We need the section behind a drone's nose cone, 60 a year. It houses the battery, which the user changes from below without tools. Datum: x forward from the propeller, y left, z up from the ground.

The section runs from the camera bay at x = 694 (132 mm wide, z 103 to 208; its spigot is 11 mm long, 2.3 mm under the skin, and cut away over the crown for 27 mm to each side of the middle) to the nose cone at x = 858 (82 mm wide, z 103 to 179). The battery, 137 x 43 x 34 mm and 420 g, is centred at x = 781, z 122 to 156. It hangs from a tray 146 x 56 x 3 mm, underside at z = 157. A 30 g landing drives it forward with 124 N. Its hatch, with a tongue in front and a latch behind, spans x = 708 to 854 and is up to 91 mm wide.

The battery's socket, 16 x 8 x 16 mm, faces down at x = 766, y = 33.5, z = 148; plugging takes 40 N. A positioning unit, 22 x 22 x 8 mm, looks up at x = 719 under a 38 x 52 mm cover. A 16 mm panel button sits on the right at x = 737, z = 147.

The battery's stops come first. Two bulkheads, 1.5 mm behind and 1.7 mm in front, stand about 1 mm off its ends, and the front one leads the 124 N into the skin round it. The tray slides into slots in both.

Pulling the plug loads its socket with 40 N straight down. The holder has 1.3 mm walls, and two webs 1.4 mm thick run from it up the side skin, so the force does not bend a bracket.

All this sits inside a tapering 0.8 mm shell, which no mould at this volume would repay. I sinter it in PA12, standing on its rear edge.

The hatch opening leaves a ledge 3.5 mm wide, with a catch at the rear and a slot for a tongue in the front bulkhead. A 28 mm square pocket with its floor at z = 192 holds the positioning unit just under the crown. The button gets a flat seat 3 mm thick. The front spigot carries four bosses for the nose cone's screws.

CAD program (CadQuery, mm):

```python
"""Forebody."""

import math
import cadquery as cq

HULL = [  # x, half width, keel, widest line, crown, fullness above and below (2 is an ellipse)
    (44, 34, 72, 106, 140, 2, 2),
    (62, 38, 72, 110, 149, 2, 2),
    (86, 49, 74, 122, 166, 2.4, 1.9),
    (115, 69, 76, 140, 183, 3, 1.8),
    (150, 82, 79, 152, 193, 3.4, 1.8),
    (200, 87, 82, 158, 203, 3.5, 1.8),
    (282, 89, 87, 160, 217, 3.3, 1.8),
    (400, 89, 93, 161, 229, 2.7, 1.8),
    (490, 86, 98, 161, 230, 2.4, 1.8),
    (574, 79, 101, 159, 224, 2.3, 1.8),
    (694, 66, 103, 154, 208, 2.2, 1.9),
    (780, 54, 103, 148, 194, 2.1, 2),
    (858, 41, 103, 141, 179, 2, 2),
    (930, 26, 105, 131, 157, 2, 2),
    (970, 14, 110, 124, 138, 2, 2),
    (1000, 4, 115, 119, 123, 2, 2),
]
FORE_SEAM = 694
NOSE_SEAM = 858
SKIN = 0.8
RIM, LIP, LAP, FIT = 2, 1, 11, 0.3  # rim of a mouth, spigot's wall, its length and its play
SPIGOT, BORE = RIM + FIT, RIM + FIT + LIP  # depths under the skin
LEAD_IN = 0.6  # chamfer on the rear mouth
SCREW_BACK, SINK = 6, 0.1  # a seam's screws from its edge; their heads under the skin
INSERT_TOP = RIM + SINK  # inserts stand proud of the spigots, so that a screw clamps its rim on brass
GAP, GLUE = 0.3, 0.2  # between the socket's holder and the tray; round a glued piece
WHITE_X = 719
WHITE_SCREWS = (29, 42)
POCKET, POCKET_Z = (28, 28), 192  # for the positioning unit
RING_X, RING_ANGLE, RING = 737, 185, (40, 20, 1.2)
BUTTON_D = 16
BUTTON_SEAT = (0.7, 3.7)
DOOR = [(708, -39), (854, -28), (854, 35), (708, 52)]
DOOR_LEDGE = 3.5
LATCH = (20, 2, 3, 2.5)
LATCH_Z = (108, 120)
DOOR_TONGUE = (14, 3, 1.6, 107.6)  # wide, long, thick, underside
RIVET = (3, 0.4)
FORE_RIVETS = [(785, 19), (782, -13), (850, 16), (800, 77)]
TRAY_T = 3
BATTERY_X, BATTERY_Z, BATTERY, PAD_T = 781, 122, (137, 43, 34), 1
TRAY_Z, TRAY = BATTERY_Z + BATTERY[2] + PAD_T, (BATTERY[0] + 9, 56)  # the battery is strapped under its tray, between two bulkheads
STOP_XS, BULKHEAD, REAR_STOP = (BATTERY_X - BATTERY[0] / 2 - 1, BATTERY_X + BATTERY[0] / 2 + 1), 1.5, (124, 165)
BATTERY_SOCKET_AT = (766, 33.5, 148)
XT60 = (16, 8)
SOCKET_LENGTH = 16
HOLDER_WALL = 1.4  # round the battery's socket, and its webs
HOLDER_WEB = [(11, 0), (36, 0), (36, 44), (-3, 44), (11, 18)]  # outward and up from the socket's mouth, with room to grip the socket
LOW, HIGH = 50, 290  # heights that lie clear below and above the fuselage


def polar(r, angle):
    return r * math.cos(math.radians(angle)), r * math.sin(math.radians(angle))


def mix(a, b, share):
    return a + (b - a) * share


def block(x0, x1, y0, y1, z0, z1):
    return cq.Workplane("XY", origin=(x0, y0, z0)).box(x1 - x0, y1 - y0, z1 - z0, centered=False)


def mirrored(place):
    """The place of the right-hand copy of a piece that is symmetric across its own axis y."""
    p, flip = cq.Plane(place), lambda v: cq.Vector(v.x, -v.y, v.z)
    return cq.Location(cq.Plane(flip(p.origin), flip(p.xDir), flip(p.zDir)))


def both(places):
    return [*places, *(mirrored(p) for p in places)]


def hull_slope(k):
    a, b, c = HULL[max(k - 1, 0)], HULL[k], HULL[min(k + 1, len(HULL) - 1)]
    if a is b or b is c:
        return [(v - u) / (c[0] - a[0]) for u, v in zip(a, c)]
    h, g = b[0] - a[0], c[0] - b[0]
    return [((v - u) / h * g + (w - v) / g * h) / (h + g) for u, v, w in zip(a, b, c)]


def hull_row(x):
    """The row at x, on smooth curves through the listed ones."""
    k = min(max(sum(r[0] <= x for r in HULL) - 1, 0), len(HULL) - 2)
    h = HULL[k + 1][0] - HULL[k][0]
    t = (x - HULL[k][0]) / h
    return [(1 + 2 * t) * (1 - t) ** 2 * a + t * (1 - t) ** 2 * h * p + t * t * (3 - 2 * t) * b + t * t * (t - 1) * h * q
            for a, b, p, q in zip(HULL[k], HULL[k + 1], hull_slope(k), hull_slope(k + 1))]


def skin_point(x, angle):
    """Angles run from the left side (0) over the crown (90) to the right side (180)."""
    _, half, keel, mid, crown, above, below = hull_row(x)
    c, s = polar(1, angle)
    n, high = (above, crown - mid) if s > 0 else (below, mid - keel)
    r = (abs(c) ** n + abs(s) ** n) ** (-1 / n)
    return cq.Vector(x, half * r * c, mid + high * r * s)


def skin_normal(x, angle):
    return (skin_point(x, angle + 1) - skin_point(x, angle - 1)).cross(skin_point(x + 1, angle) - skin_point(x - 1, angle)).normalized()


def hull_point(x, angle, depth):
    n = skin_normal(x, angle)
    return skin_point(x, angle) - cq.Vector(0, n.y, n.z) * (depth / (n.y ** 2 + n.z ** 2))


def hull_wire(x, depth):
    left = [hull_point(x, 90 - 10 * k, depth) for k in range(19)]
    right = [cq.Vector(p.x, -p.y, p.z) for p in reversed(left)]
    top, keel = cq.Vector(0, (left[1] - left[0]).Length, 0), cq.Vector(0, -(left[-1] - left[-2]).Length, 0)
    return cq.Wire.assembleEdges([
        cq.Edge.makeSpline(points, tangents=ways, parameters=list(range(19)), scale=False)
        for points, ways in ((left, [top, keel]), (right, [keel, top]))
    ])


def hull(x0, x1, depth=0):
    """The body that lies `depth` under the skin, between two stations."""
    steps = max(round((x1 - x0) / (12 if x0 < 200 or x1 > 900 else 30)), 2)
    return cq.Workplane(obj=cq.Solid.makeLoft([hull_wire(mix(x0, x1, k / steps), depth) for k in range(steps + 1)]))


def seat(x, angle):
    """A place on the skin, with z pointing out of it."""
    n = skin_normal(x, angle)
    return cq.Location(cq.Plane(skin_point(x, angle), cq.Vector(1, 0, 0) - n * n.x, n))


def angle_where(test, low, high):
    for _ in range(30):
        middle = (low + high) / 2
        low, high = (low, middle) if test(middle) else (middle, high)
    return low


def seat_above(x, y):
    return seat(x, angle_where(lambda a: skin_point(x, a).y < y, 0, 180))


NOSE_SEATS = [seat(NOSE_SEAM + SCREW_BACK, a) for a in (0, 90, 180, 270)]
FORE_SEATS = both([seat(FORE_SEAM + SCREW_BACK, a) for a in (18, -50)])
WHITE_SEATS = both([seat_above(WHITE_X + s * WHITE_SCREWS[0] / 2, WHITE_SCREWS[1] / 2) for s in (1, -1)])
RING_SEAT = seat(RING_X, RING_ANGLE)
INSERTS = {2: 3, 2.5: 4, 3: 4, 4: 6}  # thread and length of the heat-set inserts
HEADS = {2: 4.5, 2.5: 5.6, 3: 6.7, 4: 9}  # ISO 10642
CLEARANCES = {2: 2.4, 2.5: 2.9, 3: 3.4, 4: 4.5}  # ISO 273, medium


def pins(seats, r, low, high):
    """Cylinders that stand on the seats' axes, between two heights over the skin."""
    places = [s * cq.Location(cq.Vector(0, 0, low)) for s in seats]
    return cq.Workplane("XY").pushPoints(places).cylinder(high - low, r, centered=(True, True, False))


def countersinks(seats, d, depth=2.4):
    r, head = CLEARANCES[d] / 2, HEADS[d] / 2
    screw = (
        cq.Workplane("XZ")
        .polyline([(0, -depth), (r, -depth), (r, r - head), (head, 0), (head, depth), (0, depth)])
        .close()
        .revolve(360, (0, 0), (0, 1))
        .val()
    )
    places = [s * cq.Location(cq.Vector(0, 0, -SINK)) for s in seats]
    return cq.Workplane("XY").pushPoints(places).eachpoint(lambda place: screw.moved(place))


def insert_holes(seats, d, depth=0, through=3):
    """Seats for inserts whose tops lie `depth` under the places, with room for the screws' tips."""
    bottom = -depth - INSERTS[d]
    return pins(seats, (d + 1) / 2, bottom, 0.5 - depth).union(pins(seats, d / 2 + 0.1, bottom - through, 0.5 - depth))


def door_prism(inset):
    corners = cq.Wire.makePolygon([cq.Vector(x, y, LOW) for x, y in DOOR], close=True)
    outline = cq.Workplane("XY").add(corners.fillet(DOOR_LEDGE + 3, corners.Vertices())).toPending()
    if inset:
        outline = outline.offset2D(-inset)
    return outline.extrude(BATTERY_SOCKET_AT[2] - 8 - LOW)


def fore(depth):
    return hull(DOOR[0][0] - 3, DOOR[1][0] + 3, depth)


(rear, front), (x, y, z) = STOP_XS, BATTERY_SOCKET_AT
rivets = both([seat(rivet_x, angle) for rivet_x, angle in FORE_RIVETS])
rivet_back = SKIN + RIVET[1] + 0.2
wide, long, thick, low = DOOR_TONGUE

cavity = (
    hull(FORE_SEAM + LAP + 1, NOSE_SEAM - 2, SKIN)
    .union(hull(FORE_SEAM - 1, FORE_SEAM + LAP + 2, RIM))
    .union(hull(NOSE_SEAM - 4, NOSE_SEAM + LAP + 1, BORE))
    .cut(door_prism(-1.2).cut(fore(BORE)))  # stock for the battery hatch's ledge
    .cut(block(DOOR[0][0] - 1, rear + 1, -LATCH[0] / 2 - 2, LATCH[0] / 2 + 2, LOW, LATCH_Z[0]))  # the latch's catch
    .cut(cq.Workplane("XY", origin=(WHITE_X, 0, POCKET_Z - 1)).box(POCKET[0] + 2, POCKET[1] + 2, 30, centered=(True, True, False)))
    .cut(pins(WHITE_SEATS, 3, -4.5, 4.5))
    .cut(pins([RING_SEAT], BUTTON_D / 2 + 4, -BUTTON_SEAT[1], BUTTON_SEAT[1]))
    .cut(pins(rivets, RIVET[0] / 2 + 1, -rivet_back, rivet_back))
)

# the bulkheads that stop the battery, and the holder of its socket
stops = (
    block(rear - BULKHEAD, rear, -70, 70, *REAR_STOP)
    .union(block(front - 0.2, front + BULKHEAD, -50, 50, LOW, HIGH))
    .cut(cq.Workplane("YZ", origin=(rear - 3, 0, sum(REAR_STOP) / 2)).pushPoints([(43, 0), (-43, 0)]).circle(12).extrude(4))
    .cut(block(front - 1, front + 3, -20, 20, TRAY_Z + TRAY_T + 3, TRAY_Z + 16))
    .union(block(x - XT60[0] / 2 - HOLDER_WALL, x + XT60[0] / 2 + HOLDER_WALL, y - XT60[1] / 2 - HOLDER_WALL, 70, z, TRAY_Z - GAP))
    .cut(block(x - XT60[0] / 2, x + XT60[0] / 2, y + XT60[1] / 2 + HOLDER_WALL, 70, z - 1, TRAY_Z - GAP - 1.2))
)
for s in (1, -1):  # the holder's two webs run up the skin and take the plug's force
    web = cq.Workplane("YZ", origin=(x + s * (XT60[0] + HOLDER_WALL) / 2, y, z)).polyline(HOLDER_WEB).close()
    stops = stops.union(web.extrude(HOLDER_WALL / 2, both=True))
stops = stops.intersect(fore(SKIN / 2))

lead_in = cq.Solid.makeLoft([hull_wire(FORE_SEAM - 0.1, RIM - LEAD_IN), hull_wire(FORE_SEAM + 1.2, RIM + 0.1)], True)

body = (
    hull(FORE_SEAM, NOSE_SEAM)
    .union(hull(NOSE_SEAM - 3, NOSE_SEAM + LAP, SPIGOT))
    .cut(cavity)
    .cut(door_prism(DOOR_LEDGE))
    .union(stops)
    .cut(door_prism(0).cut(fore(SPIGOT)))
    .cut(block(rear - 3, front + 3, -TRAY[1] / 2 - GLUE, TRAY[1] / 2 + GLUE, TRAY_Z, TRAY_Z + TRAY_T + GLUE))
    .cut(block(front - 1, front + long + 1, -wide / 2 - 0.5, wide / 2 + 0.5, low - FIT, low + thick + 2 * FIT))
    .cut(cq.Workplane("XY", origin=BATTERY_SOCKET_AT).box(XT60[0] + GLUE, XT60[1] + GLUE, 2 * SOCKET_LENGTH + 1))
    .cut(cq.Workplane("XY", origin=(WHITE_X, 0, POCKET_Z)).box(*POCKET, 30, centered=(True, True, False)))
    .cut(cq.Workplane("XY", origin=(WHITE_X - 8, -8, POCKET_Z)).circle(4).extrude(-2))  # for the positioning unit's lead and its plug
    .cut(pins([RING_SEAT], BUTTON_D / 2 + GLUE, -BUTTON_SEAT[0] - 5, 3 - BUTTON_SEAT[0]))
    .cut(pins([RING_SEAT], RING[1] / 2 - 0.5, -BUTTON_SEAT[0], 3 - BUTTON_SEAT[0]))
    .cut(insert_holes(WHITE_SEATS, 2, SINK))
    .cut(pins(rivets, RIVET[0] / 2, -RIVET[1], RIVET[1]))
    .cut(cq.Workplane(obj=lead_in))
    .cut(countersinks(FORE_SEATS, 2.5))
    .union(pins(NOSE_SEATS, 3.6, -SPIGOT - 5, -SPIGOT - 0.6))
    .cut(insert_holes(NOSE_SEATS, 2.5, INSERT_TOP))
)

result = body
```
